- Holds the outer ring of a 6206 ball bearing (30 x 62 x 16) against a shoulder in a motor's front flange.
- Datum: the bearing's rear face, z = 0, positive toward the rotor. The flange's boss ends at z = -0.3, so the bearing stands proud.
- The outer ring offers a flat face from 52 to 62 mm across. The inner ring and a 38 mm shaft collar turn inside it.
- Three M5 screws come from the front, on a 35 mm radius at 90, 210 and 330°, and must find their thread here. Each is tightened to 2 N m, about 2 kN.
- Shaft thrust: 490 N.
- Room: a fixed bore of 81 mm; turning parts begin at z = 6.
- Dry, up to about 100 °C. Yearly need: 12,000.

The thrust is small; the screws set the strength. They pull at a radius of 35 mm while the bearing pushes back at about 29, so the ring is twisted by 6 kN over a 6 mm arm.

I blank it from 5 mm S355 strip, 54 mm inside and 80 outside. The bore covers 4 mm of the outer ring's face and clears the turning collar by 8 mm. The outside leaves 0.5 mm to the fixed bore.

At a screw hole 8 mm of width is left, and the bending stress is (6000 x 6 / 2π) / (8 x 5² / 6) = 172 MPa, half the yield. A 3 mm plate would reach about 480 MPa and bend. Five millimetres also gives each M5 thread one diameter of engagement, so no nuts are needed.

Blanking makes the ring in one stroke. The holes are then drilled and tapped in a jig, and the piece is zinc-plated.

The part in OpenSCAD (millimetres):

```openscad
// Bearing retainer.

$fn = 192;

MOUTH = 0.3;  // countersink at a hole's mouth
RING_SCREW_R = 35;
RING_SCREW_ANGLES = [90, 210, 330];
SHOULDER_D = 54;
RETAINER_D = 80;  // three screws at 2 N m clamp with 6 kN
RETAINER_T = 5;
eps = 0.01;

// A hole upwards from z = 0, with its countersink at the bottom.
module tapped_hole(d, thread) {
    r = d / 2;
    translate([0, 0, -eps])
        cylinder(r = r, h = thread + eps);
    translate([0, 0, -eps])
        cylinder(r1 = r + MOUTH + eps, r2 = r, h = MOUTH + eps);
}

module retainer() {
    difference() {
        cylinder(d = RETAINER_D, h = RETAINER_T);
        translate([0, 0, -eps])
            cylinder(d = SHOULDER_D, h = RETAINER_T + 2 * eps);
        for (a = RING_SCREW_ANGLES)
            rotate([0, 0, a])
                translate([RING_SCREW_R, 0, 0])
                    tapped_hole(5, RETAINER_T + 1);
    }
}

retainer();
```
